The last moving bracket of a robot arm swings about the pitch axis and holds the servo that turns the tool. Use the pitch axis and the bracket's mid-plane as datums.

On one side a servo horn drives it. The horn's outer face is 8 mm from the mid-plane, with a 6.8 mm hub and two M2 threads 17 mm apart. On the other side an M3 pivot screw enters from outside, through a spacer that ends 11 mm from the mid-plane, and needs a thread.

The tool servo faces forward, its lugs seated 6.5 mm ahead of the axis. Its body is 22.8 × 12.2 mm, its lug screws are 28 mm apart, and it sits 1 mm off the mid-plane, away from the horn. It goes in from behind.

Everything swings between fork arms 32 mm apart, within 25 mm of the axis. Torque peaks at 0.27 N m. Weight here loads every joint behind it. Make 1,000 a year.

Weight at the end of the arm costs most, and the torque is small, so the sheet is 1.5 mm 5052-H32. It is laser-cut and formed to a U over a mandrel, 19 mm across outside.

A window only as wide as the servo would leave strips 2.2 and 4.2 mm wide that lie mostly in the bends. I run the window out through both bends instead. Two lands, 6.4 mm wide, remain at the ends of the 36 mm face, and the servo's lugs are screwed to them. A tie is left across the window while bending and milled out afterwards.

With so little left of the face, the flanges need support behind. A 3.2 mm hole near each rear corner takes the screw of a standoff that ties them together. The second standoff is fitted after the servo, whose lugs are 32.2 mm long overall and don't pass between two standoffs 30 mm apart.

The driven flange has a 7 mm hole for the horn's hub and two 2.4 mm screw holes. The idle flange has a 4.2 mm hole for a clinch nut, which gives the pivot screw a steel thread in thin sheet. The nut is pressed in from outside, and the spacer bears on its 1.5 mm head. Inside, that head would run 0.6 mm into the servo.

The model, in build123d:

```python
"""Wrist cradle."""

from build123d import *

SHEET = 2
THIN = 1.5
M2_CLEAR = 2.4
M3_CLOSE = 3.2
CLINCH_D = 4.2  # hole for the self-clinching M3 nut, which needs 4.8 from its middle to an edge
MICRO_PITCH = 28
MICRO_WINDOW_L = 23.2
MICRO_HORN_HUB = 6.8
MICRO_HORN_HOLE = 8.5
CRADLE_HALF, CRADLE_W, CRADLE_FACE, CRADLE_BACK = 9.5, 36, -8, 10.5
CRADLE_POSTS = [(-15, 7.2), (15, 7.2)]
TOOL_DROP = 1  # the tool servo sits under the pitch horn's screw


def outline(corners):
    """A polygon; a corner with a third number is rounded by it."""
    with BuildSketch() as s:
        Polygon(*[c[:2] for c in corners], align=None)
        for x, y, radius in (c for c in corners if len(c) == 3):
            fillet(s.vertices().sort_by_distance((x, y, 0))[0], radius)
    return s.sketch


def both_sides(half):
    """The corners of an outline that is symmetric about x = 0."""
    return half + [(-x, *rest) for x, *rest in reversed(half)]


def bend(middle, first, second, length, thickness=SHEET):
    """A square bend about an axis through middle, between two outward directions."""
    with BuildPart() as p:
        with BuildSketch(Plane(middle, first, Vector(first).cross(Vector(second)))):
            Circle(2 * thickness)
            Circle(thickness, mode=Mode.SUBTRACT)
            Rectangle(3 * thickness, 3 * thickness, align=Align.MIN, mode=Mode.INTERSECT)
        extrude(amount=length / 2, both=True)
    return p.part


def cradle_face():
    with BuildSketch() as s:
        Rectangle(CRADLE_W, 2 * (CRADLE_HALF - 2 * THIN))
        with Locations((0, -TOOL_DROP)), GridLocations(MICRO_PITCH, 0, 2, 1):
            Circle(M2_CLEAR / 2, mode=Mode.SUBTRACT)
    return s.sketch


def cradle_flange(horn):
    root, half = CRADLE_FACE + 2 * THIN, CRADLE_W / 2
    with BuildSketch() as s:
        add(outline(both_sides([(half, root), (half, CRADLE_BACK, 3), (11, CRADLE_BACK, 2), (8, 7, 2)])))
        with Locations(*CRADLE_POSTS):
            Circle(M3_CLOSE / 2, mode=Mode.SUBTRACT)
        if horn:
            Circle((MICRO_HORN_HUB + 0.2) / 2, mode=Mode.SUBTRACT)
            with GridLocations(2 * MICRO_HORN_HOLE, 0, 2, 1):
                Circle(M2_CLEAR / 2, mode=Mode.SUBTRACT)
    return s.sketch


with BuildPart() as p:
    extrude(Plane.XY.offset(-CRADLE_HALF) * cradle_flange(False), amount=THIN)
    Hole(CLINCH_D / 2)
    for side in (-1, 1):
        add(bend((0, CRADLE_FACE + 2 * THIN, side * (CRADLE_HALF - 2 * THIN)), (0, -1, 0), (0, 0, side), CRADLE_W, THIN))
    extrude(Plane.XZ.offset(-CRADLE_FACE) * cradle_face(), amount=THIN, dir=(0, 1, 0))
    with Locations((0, CRADLE_FACE + THIN)):  # the tool servo's window runs out through both bends, which leaves no strip beside it
        Box(MICRO_WINDOW_L, 2 * THIN, 2 * CRADLE_HALF, mode=Mode.SUBTRACT)
    extrude(Plane.XY.offset(CRADLE_HALF - THIN) * cradle_flange(True), amount=THIN)

result = p.part
```
